One piece of a servo joins the last gear mesh to the horn and turns the position sensor. Datum: its lower end, mm.

- Ball bearings: 5 bore, z 0 to 2.5; 6 bore, z 13.3 to 15.8.
- Driving pinion: 12 teeth, module 0.5, 20 degrees, shift +0.3, at 11.0, z 6.5 to 10.45. Its wheel passes 3.78 from our axis, z 10.45 to 12.65. Another wheel on the same pin passes 3.48 from our axis, z 2.9 to 4.1.
- Room for teeth: 17.3 across.
- Horn: 25-tooth spline, 5.9 over 5.3, from z 17.6 to 21.1; M3 screw entering 5.
- Potentiometer shaft from below: 3 across, split, flat 1.2 from its axis, tip at z 3.8. No play, removable by hand.
- Stop pin: 2 x 5, 5.7 from the axis, in line with that flat, tip at z 12.3; 207 N.
- Travel: 96 degrees to each side of neutral, where the stop pin points away from the driving pinion. The pin would meet the passing wheel only at 133.
- 1.18 N·m at stall; 20,000 a year.

Shaft and wheel are one piece, so no joint between them has to carry 1.18 N·m. The centre distance gives 32 teeth, 16.65 mm over the tips and 3.5 mm wide. They take 148 N, hence 16MnCr5, case hardened to 60 HRC. The journals are ground to 4.995 and 5.995 mm and slip into the bearings.

Above the wheel the shaft is 6.8 mm, which clears the passing wheel by 0.38 mm. The weakest section is the 5.2 mm groove where the spline broach runs out, over the M3 hole. Torsion there is about 48 MPa.

The sensor's socket has a round mouth. Only a 1.5 mm land behind it has a flat, 1.17 mm from the axis, which springs the split tips together. That removes play, yet it pulls apart by hand. An undercut behind the land gives the broach room to finish.

The stop pin presses into a blind 1.98 mm hole, 2.6 mm deep, so it can't work through the wheel.

The part in CadQuery (millimetres):

```python
"""Output gear."""

import math
import cadquery as cq

LEAD_IN = 0.3
PRESSURE_ANGLE = 20
OUTPUT_WHEEL = (0.5, 32, -0.3, 0.02)  # module, teeth, shift and backlash, which comes off the thickness of the teeth
TIP_RELIEF = 0.1  # off each blank's diameter, in modules
OUTPUT_FLOAT = 0.2
PRESS = 0.03
LIGHT_PRESS = 0.02
GEAR_CHAMFER = 0.15
PIN_D = 2
LOWER_BEARING = (5, 8, 2.5)  # MR85
UPPER_BEARING = (6, 10, 2.5)  # MR106
BEARING_PLAY = 0.005  # the outer rings are pressed into the servo's case, and the ground shaft slips into both inner rings
POT_SHAFT_D = 3
POT_FLAT = 1.2
LOWER_SHOULDER_D, UPPER_SHOULDER_D, WHEEL_BLEND = 5.8, 6.8, 0.4
OUTPUT_WHEEL_Z, OUTPUT_WHEEL_T, UPPER_SEAT_Z, OUTPUT_L = 6.5, 3.5, 13.1, 21.1
SPLINE_TEETH, SPLINE_D, SPLINE_ROOT_D, SPLINE_L = 25, 5.9, 5.3, 3.5  # standard 25T servo spline
SPLINE_RELIEF_D, SPLINE_RELIEF_W = 5.2, 0.8  # run-out of the broach
HORN_SCREW_D = 3
HORN_TAP_DEPTH = 6
HORN_TAP_DRILL = 2.5
HORN_DRILL_DEPTH = 12
SOCKET_MOUTH_D, SOCKET_MOUTH_L, SOCKET_DEPTH = 3.1, 2.5, 4  # only what lies behind the round mouth is keyed
SOCKET_DRILL, SOCKET_DRILL_DEPTH, CHIP_ROOM_D, CHIP_ROOM_W = 2.3, 6, 3.4, 1.5
SOCKET_FLAT = POT_FLAT - PRESS  # springs the tips of the split shaft shut, so that the feedback has no play
STOP_PIN_R, STOP_PIN_HOLE, STOP_PIN_DEPTH = 5.7, PIN_D - LIGHT_PRESS, 2.6  # blind: the pin is captive between its floor and the case round the upper bearing, 0.9 above its tip


def level(z):
    return cq.Workplane("XY", origin=(0, 0, z))


def polar(radius, angle):
    return radius * math.cos(angle), radius * math.sin(angle)


def tip_d(gear):
    module, teeth, shift, _ = gear
    return module * (teeth + 2 + 2 * shift - TIP_RELIEF)


def toothed(plane, gear):
    """Involute outline with a tooth on +x, drawn on plane; at full addendum, for a blank to trim."""
    module, teeth, shift, backlash = gear
    pitch_r, alpha = module * teeth / 2, math.radians(PRESSURE_ANGLE)
    base_r, root_r = pitch_r * math.cos(alpha), pitch_r + module * (shift - 1.25)
    top_r = pitch_r + module * (shift + 1)
    thickness = module * (math.pi / 2 + 2 * shift * math.tan(alpha)) - backlash

    def half_angle(r):
        phi = math.acos(min(base_r / r, 1))
        return thickness / 2 / pitch_r + math.tan(alpha) - alpha - math.tan(phi) + phi

    step = 2 * math.pi / teeth
    radii = [base_r + (top_r - base_r) * (k / 4) ** 1.5 for k in range(5)]
    foot, tip = half_angle(base_r), half_angle(top_r)
    outline = plane.moveTo(*polar(root_r, -foot))
    for k in range(teeth):
        middle = k * step
        outline = (
            outline.lineTo(*polar(base_r, middle - foot))
            .spline([polar(r, middle - half_angle(r)) for r in radii])
            .threePointArc(polar(top_r, middle), polar(top_r, middle + tip))
            .spline([polar(r, middle + half_angle(r)) for r in reversed(radii)])
            .lineTo(*polar(root_r, middle + foot))
            .threePointArc(polar(root_r, middle + step / 2), polar(root_r, middle + step - foot))
        )
    return outline.close()


def spline_points(tip_d):
    """Corners of the 25T serration, whose tooth tips are cut off or run on to tip_d."""
    step = 2 * math.pi / SPLINE_TEETH
    root_half, full_half = 0.42 * step, 0.14 * step
    tip_half = root_half + (full_half - root_half) * (tip_d - SPLINE_ROOT_D) / (SPLINE_D - SPLINE_ROOT_D)
    tooth = [(SPLINE_ROOT_D, -root_half), (tip_d, -tip_half), (tip_d, tip_half), (SPLINE_ROOT_D, root_half)]
    return [polar(d / 2, k * step + angle) for k in range(SPLINE_TEETH) for d, angle in tooth]


def turned(points):
    """Round piece from its half section (radius, z)."""
    return cq.Workplane("XZ").polyline(points).close().revolve(360, (0, 0, 0), (0, 1, 0))


def pocket_section(d, mouth, depth, lead_in=LEAD_IN / 2):
    """A round pocket with its lead-in; a negative depth goes down from the mouth."""
    return [(0, mouth), (d / 2 + lead_in, mouth), (d / 2, mouth + math.copysign(lead_in, depth)), (d / 2, mouth + depth), (0, mouth + depth)]


JOURNALS = [(LOWER_BEARING[0] - BEARING_PLAY, 0, LOWER_BEARING[2]),  # diameter, from and to
            (UPPER_BEARING[0] - BEARING_PLAY, UPPER_SEAT_Z, UPPER_SEAT_Z + OUTPUT_FLOAT + UPPER_BEARING[2])]


def output_outline():
    """Outside of the output gear's blank as (radius, z): lower journal, wheel, upper journal, spline."""
    lower, upper = (d / 2 for d, _, _ in JOURNALS)
    r, c, top = tip_d(OUTPUT_WHEEL) / 2, GEAR_CHAMFER, OUTPUT_WHEEL_Z + OUTPUT_WHEEL_T
    seat_end = JOURNALS[1][2]
    return [(lower - LEAD_IN, 0), (lower, LEAD_IN), (lower, LOWER_BEARING[2]), (LOWER_SHOULDER_D / 2, LOWER_BEARING[2]),
            (LOWER_SHOULDER_D / 2, OUTPUT_WHEEL_Z - WHEEL_BLEND), (LOWER_SHOULDER_D / 2 + WHEEL_BLEND, OUTPUT_WHEEL_Z),
            (r - c, OUTPUT_WHEEL_Z), (r, OUTPUT_WHEEL_Z + c), (r, top - c), (r - c, top),
            (UPPER_SHOULDER_D / 2 + WHEEL_BLEND, top), (UPPER_SHOULDER_D / 2, top + WHEEL_BLEND),
            (UPPER_SHOULDER_D / 2, UPPER_SEAT_Z), (upper, UPPER_SEAT_Z), (upper, seat_end),
            (SPLINE_D / 2, seat_end + LEAD_IN), (SPLINE_D / 2, OUTPUT_L - LEAD_IN), (SPLINE_D / 2 - LEAD_IN, OUTPUT_L)]


def keyed(d, flat):
    """A round with one flat, which faces +x."""
    half_flat = math.sqrt((d / 2) ** 2 - flat ** 2)
    return level(0).moveTo(flat, half_flat).threePointArc((-d / 2, 0), (flat, -half_flat)).close()


def drilled_section(d, mouth, depth):
    """A blind hole with the point of a 118 degree drill; a negative depth goes down."""
    point = math.copysign(d / 2 / math.tan(math.radians(59)), depth)
    return [(0, mouth), (d / 2, mouth), (d / 2, mouth + depth), (0, mouth + depth + point)]


gear = turned([(0, 0), *output_outline(), (0, OUTPUT_L)])

# Wheel teeth and spline
tooth_gaps = toothed(level(OUTPUT_WHEEL_Z).circle(tip_d(OUTPUT_WHEEL)), OUTPUT_WHEEL).extrude(OUTPUT_WHEEL_T)
spline_relief = level(OUTPUT_L - SPLINE_L).circle(SPLINE_D).circle(SPLINE_RELIEF_D / 2).extrude(-SPLINE_RELIEF_W)
spline_gaps = level(OUTPUT_L).circle(SPLINE_D).polyline(spline_points(SPLINE_D + 0.2)).close().extrude(-SPLINE_L)
gear = gear.cut(tooth_gaps).cut(spline_relief).cut(spline_gaps)

# M3 for the horn screw, drilled on to lighten the shaft
gear = gear.cut(turned(drilled_section(HORN_TAP_DRILL, OUTPUT_L, -HORN_DRILL_DEPTH)))
gear = gear.cut(turned(pocket_section(HORN_SCREW_D, OUTPUT_L, -HORN_TAP_DEPTH, GEAR_CHAMFER)))

# Socket for the potentiometer's shaft: a round mouth, a short keyed land, and an undercut into which the broach runs out
gear = gear.cut(turned(drilled_section(SOCKET_DRILL, 0, SOCKET_DRILL_DEPTH)))
gear = gear.cut(turned(drilled_section(SOCKET_MOUTH_D, 0, SOCKET_MOUTH_L)))
gear = gear.cut(turned(pocket_section(SOCKET_MOUTH_D, 0, SOCKET_MOUTH_L, LEAD_IN)))
gear = gear.cut(keyed(POT_SHAFT_D, SOCKET_FLAT).extrude(SOCKET_DEPTH))
gear = gear.cut(level(SOCKET_DEPTH).circle(CHIP_ROOM_D / 2).extrude(CHIP_ROOM_W))

# Hole for the stop pin
stop_pin_hole = turned(drilled_section(STOP_PIN_HOLE, OUTPUT_WHEEL_Z + OUTPUT_WHEEL_T, -STOP_PIN_DEPTH))
gear = gear.cut(stop_pin_hole.translate((STOP_PIN_R, 0, 0)))

result = gear
```
